- Purpose: the inner half of a slip clutch in a finger joint. It passes the gear wheel's torque to the finger.
- Outside: a bought tolerance ring, 4 mm wide, for a 10.5 mm hub in a 12 mm bore. Its waves press with about 2,000 N in all and slip at 1.8 N m, either way.
- Inside: a 2.94 mm joint pin passes through the centre.
- Sides: it sits in a 4.5 mm slot of the nylon finger. Four 2 mm dowels, 3.5 mm from the axis and evenly spaced, tie it to the finger.
- The ring is pushed on from one end. Slips are rare, but must not score the hub.
- 750 a year, five in each hand.

The ring's waves press hard on a narrow track and sometimes slide there, so the hub is tempered 42CrMo4, turned from bar and then nitrided all over to at least 600 HV, 0.1 mm deep. Tempering alone would miss the need: it gives about 320 HV, and the ring's spring steel, with about 400 HV or more, would score the hub. All sizes hold after nitriding.

The ring fixes the outside at 10.5 mm and the width at 4 mm, which leaves 0.25 mm a side in the slot. One edge has a 0.25 mm chamfer to lead the ring on.

The bore is reamed to 3.0 mm and clears the pin. Torque doesn't go through the pin but through four dowels: 1.8 / (4 x 0.0035) = 129 N each, or 16 MPa on a hole 2 mm wide and 4 mm long. The holes are reamed to 2 H7 (2.000 to 2.010 mm). A standard 2 mm m6 dowel measures 2.002 to 2.008 mm, so the dowels sit between 0.008 mm tight and 0.008 mm loose, and the finger's 1.95 mm holes grip them. In a 1.98 mm hole a dowel would be 0.022 to 0.028 mm too big. That is at least 1.1% of the diameter, while the steel yields at about 0.4%, and the rim would bulge under the ring.

At 3.5 mm radius the holes leave 1.0 mm of steel toward the bore and 0.75 mm toward the rim, where 0.55 mm stays tough between the two nitrided skins. That thin rim under the ring is another reason for a strong steel.

The model, in CadQuery:

```python
"""Clutch hub, nitrided all over. The sizes hold after nitriding."""

import cadquery as cq

WHEEL_WIDTH = 4
CLUTCH_HUB_D = 10.5
CLUTCH_LEAD_IN = 0.25
WHEEL_PINS = (3.5, 4)  # dowels from the hub to the digit: their radius and number
PIN_HOLE = 3
DOWEL_HOLE = 2  # reamed H7 for m6 dowels, which the finger's nylon grips

pin_radius, pin_count = WHEEL_PINS

result = (
    cq.Workplane("XY", origin=(0, 0, -WHEEL_WIDTH / 2))
    .circle(CLUTCH_HUB_D / 2)
    .extrude(WHEEL_WIDTH)
    .faces(">Z")
    .edges()
    .chamfer(CLUTCH_LEAD_IN)
    .faces(">Z")
    .workplane(origin=(0, 0, 0))
    .hole(PIN_HOLE)
    .faces(">Z")
    .workplane(origin=(0, 0, 0))
    .polarArray(pin_radius, 180 / pin_count, 360, pin_count)
    .hole(DOWEL_HOLE)
)
```
